Two thousand a year are needed of this end piece, which joins a stainless 304 vacuum tube to any ISO 2861 KF16 port. Measured from the seal face, the standard asks for 30.0 mm outside, 3.0 mm at the rim, then a 15 degree cone for the clamp, which passes at most 20 mm at the tube; a recess 17.2 mm across (+0.2/0) and 2.5 mm deep takes a centering ring whose 18 mm web stops against the face, inside an 18 x 5 mm O-ring. The tube has a 15.85 mm bore and a turned end 18.85 mm across (+/-0.015 mm) and 0.8 mm long, with 0.1 mm edge breaks, growing to 19.05 mm. The joint to it must be helium-tight, trap no gas on the vacuum side, and carry 16,000 N mm of bending or 6.9 bar.

To trap no gas, the joint is closed from inside the bore. The flange therefore has a lip with the tube's own 15.85 mm bore, and the tube end butts on it and is fused without filler, which calls for the same 304. A bead 2 mm wide spreads 1 mm into the lip; at 1.2 mm thick, the lip keeps it 0.2 mm off the recess floor. If fused 1 mm deep, it carries 16,000 / 211 = 76 MPa.

Behind the lip, an 18.9 mm socket centres the tube. The cone runs on to 4.4 mm thickness, where a narrow flat land avoids a knife edge. The socket is then 0.7 mm deep, shorter than the tube's turned end, so the shoulder seats.

It is turned from bar in two chuckings, with the seal face cut last to Ra 0.4 micrometres. The recess is 17.3 mm, mid-tolerance, since welding may shrink it. Its 0.1 mm edge break leaves the face overlapping the ring's web.

CAD program (CadQuery, mm):

```python
"""Flange. Bored KF16 weld flange, with its seal face (Ra 0.4, circular lay) on z = 0."""

from math import radians, tan
import cadquery as cq

FLANGE_D = 30
RIM_T = 3
CONE_ANGLE = 15
RECESS_D = 17.3  # the middle of 17.2 +0.2/0, which leaves room for tool wear and the weld's shrinkage
RECESS_DEPTH = 2.5
FLANGE_T = 4.4  # no hub: the cone ends in a narrow land round the tube
RIM_ROUND = 0.8
RIM_BREAK = 0.2
BORE_BREAK = 0.1  # small, so that the face keeps its stop on the ring's 18 mm web
CORNER_R = 0.1  # in the recess and the socket
SOCKET_D = 18.9  # under the tube's lower limit, so that every pilot cleans up
WELD_W = 2  # the bead in the bore, centred on the seam and half as deep as wide
WELD_MARGIN = 0.2  # unmelted lip between the bead and the floor of the recess
LIP_ROUND = 0.3
TUBE_D = 19.05
TUBE_WALL = 1.6  # the stock wall next to 0.065 inch
LIP_T = WELD_W / 2 + WELD_MARGIN
SHOULDER_Z = RECESS_DEPTH + LIP_T
LAND_D = FLANGE_D - 2 * (FLANGE_T - RIM_T) / tan(radians(CONE_ANGLE))
TUBE_BORE = TUBE_D - 2 * TUBE_WALL

# Disc with the clamp's cone on its back
flange = (
    cq.Workplane("XZ")
    .polyline([(0, 0), (FLANGE_D / 2, 0), (FLANGE_D / 2, RIM_T), (LAND_D / 2, FLANGE_T), (0, FLANGE_T)])
    .close()
    .revolve(360, (0, 0, 0), (0, 1, 0))
)
flange = flange.edges("%CIRCLE").edges(">>Z[1]").fillet(RIM_ROUND)

# Gas passage through the lip
flange = flange.cut(cq.Workplane("XY").circle(TUBE_BORE / 2).extrude(FLANGE_T))

# Recess for the centering ring
flange = flange.cut(cq.Workplane("XY").circle(RECESS_D / 2).extrude(RECESS_DEPTH))

# Socket for the tube
flange = flange.cut(
    cq.Workplane("XY").workplane(offset=SHOULDER_Z).circle(SOCKET_D / 2).extrude(FLANGE_T - SHOULDER_Z)
)

# Inside corners of recess and socket
flange = (
    flange.faces("|Z")
    .faces(">Z[1] or >Z[2]")
    .edges()
    .filter(lambda e: e.radius() > RECESS_D / 2 - CORNER_R)
    .fillet(CORNER_R)
)

# Round that blends the floor of the recess into the bead
flange = flange.faces("|Z").faces(">Z[1]").edges(cq.selectors.RadiusNthSelector(0)).fillet(LIP_ROUND)

# Broken edges: the mouths of recess and socket, then the rim
flange = (
    flange.faces("|Z")
    .faces("<Z or >Z")
    .edges()
    .filter(lambda e: e.radius() < LAND_D / 2 - BORE_BREAK)
    .chamfer(BORE_BREAK)
)
flange = flange.faces("|Z").faces("<Z").edges(cq.selectors.RadiusNthSelector(-1)).chamfer(RIM_BREAK)

result = flange
```
